Four peristaltic pump heads sit on this carrier, which is pushed by hand onto motor spindles and goes through the autoclave at 121 °C with its heads; 600 are needed a year. From the group's centre, 6 mm spindles stand at (−60, −16), (−20, 4), (20, −16) and (60, 4), and fixed 6 mm pins with O-rings of 1.5 mm cord, 6.95 mm over the ring, at (−20, 23) and (60, 23); two 6 mm storage pins, 40 mm apart across and 32 mm in height, must pass between the heads. Each head is 35 mm wide, reaches 24 mm above its spindle and has a 12.5 mm turning hub, 2 mm pegs at (±11.5, −11.5) and 6 mm wide hooks with outer faces at x ±20, whose 0.8 mm barbs catch 5.25 mm behind its seat; the next group is centred 172 mm away, and buttons begin 38 mm above.

Steam at 121 °C rules out acrylic, which softens near 105 °C. Polycarbonate holds its shape to about 145 °C, though its life in repeated steam is still to be tested. The plate is routed and drilled from 5 mm clear sheet, which leaves the hooks 0.25 mm of play.

Each hook has a slot of 3.5 x 11 mm, whose outer edge lies 20.1 mm from the spindle's axis, so the barb catches 0.7 mm. In a straight row at 40 mm pitch, neighbouring slots would run into each other by 0.2 mm. The 20 mm stagger of the spindles leaves 9 mm between them.

The pin holes are 6.2 mm. They squeeze the O-rings by (6.95 − 6.2) / 2 = 0.37 mm, a quarter of the cord, and this friction holds the plate. Holes of 13 mm leave each hub 0.25 mm all round.

The storage holes, 6.5 mm, lie at (−20, −20) and (20, 12), clear of the heads. A length of 169 mm leaves 3 mm to the next plate.

The part in FreeCAD (millimetres):

```python
"""Pump plate."""

import FreeCAD as App
import Part
from FreeCAD import Vector

PLATE = (169, 70, 5)
HEADS = [(-60, -16), (-20, 4), (20, -16), (60, 4)]
PINS = [(x, y + 19) for x, y in HEADS[1::2]]
PIN_D = 6
PARK_HOLES = [(-20, -20), (20, 12)]
PEGS = [(-11.5, -11.5), (11.5, -11.5)]
PEG_HOLE = 2.5
HOOK_X = 20
HOOK_W = 6
SPINDLE_HOLE = 13


def holes(d, depth, *places):
    return [Part.makeCylinder(d / 2, depth, Vector(x, y, 0)) for x, y in places]


def slot(length, width, depth, x, y):
    r = width / 2
    h = length / 2 - r
    a, b = Vector(x + r, y - h, 0), Vector(x + r, y + h, 0)
    c, d = Vector(x - r, y + h, 0), Vector(x - r, y - h, 0)
    wire = Part.Wire([
        Part.LineSegment(a, b).toShape(),
        Part.Arc(b, Vector(x, y + h + r, 0), c).toShape(),
        Part.LineSegment(c, d).toShape(),
        Part.Arc(d, Vector(x, y - h - r, 0), a).toShape(),
    ])
    return Part.Face(wire).extrude(Vector(0, 0, depth))


plate = Part.makeBox(*PLATE, Vector(-PLATE[0] / 2, -PLATE[1] / 2, 0))
corners = [e for e in plate.Edges if e.BoundBox.ZLength > PLATE[2] / 2]
plate = plate.makeFillet(3, corners)

hook_offset = (2 * HOOK_X - 3.3) / 2
cuts = [slot(HOOK_W + 5, 3.5, PLATE[2], x + u, y)
        for x, y in HEADS for u in (-hook_offset, hook_offset)]
cuts += holes(SPINDLE_HOLE, PLATE[2], *HEADS)
cuts += holes(PIN_D + 0.2, PLATE[2], *PINS)
cuts += holes(PIN_D + 0.5, PLATE[2], *PARK_HOLES)
cuts += holes(PEG_HOLE, PLATE[2], *[(x + u, y + v) for x, y in HEADS for u, v in PEGS])

result = plate.cut(cuts)
Part.show(result)
```
